A small gas spring lifts a truck's tiller arm when the operator lets go. This pin joins the spring's lower eye to its lug.

- Start from the eye's free face. The eye is 6 mm thick with a 6.1 mm hole. The lug lies behind it, 5 mm thick, with the same hole.
- The spring pushes with 250 N, across the pin. The eye swings on the pin each time the tiller moves.
- The edge of the tiller arm's steel side wall stands 17 mm in front of the eye's free face, and a steel cheek beyond it at 23.5 mm, so the pin has to go in through the gap of 17 mm, from the side. The far side of the lug can be reached with pliers.
- It must come out again when the spring is worn.

Indoor use, 150 trucks a year, one pin each.

The gap of 17 mm in front of the eye rules out a long pin or a bolt with a tall head. This one is 16.1 mm long overall, so it fits in sideways with 0.9 mm to spare and then slides home.

The 6 mm shank suits the 6.1 mm holes. The spring's 250 N acts about 6 mm from the lug's middle: 1.5 N m, or 71 MPa in bending. C45 takes that easily and wears better than mild steel where the eye swings.

A head of 10 mm diameter and only 2 mm thickness stops it at the eye. At the other end is a groove of 5 mm diameter, 0.8 mm wide, for an E-clip that pushes on from the side and comes off again for service. The groove starts 11.6 mm from the head. Eye and lug take 11 mm of that, so the joint keeps 0.6 mm of play and can't bind.

It is turned from bar in one clamping and blackened.

CAD program (CadQuery, mm):

```python
"""Strut pin."""

import cadquery as cq

STRUT_PIN = 6
STRUT_LUG_T = 5

STRUT_EYE_T = 6
STRUT_GRIP = STRUT_EYE_T + STRUT_LUG_T + 0.6


def make_strut_pin():
    r, z = STRUT_PIN / 2, -STRUT_GRIP
    return (
        cq.Workplane("XZ")
        .polyline([
            (0, 2), (r + 2, 2), (r + 2, 0), (r, 0), (r, z), (2.5, z),
            (2.5, z - 0.8), (r, z - 0.8), (r, z - 2.2), (r - 0.3, z - 2.5), (0, z - 2.5),
        ])
        .close()
        .revolve(360, (0, 0, 0), (0, 1, 0))
    )


result = make_strut_pin()
```
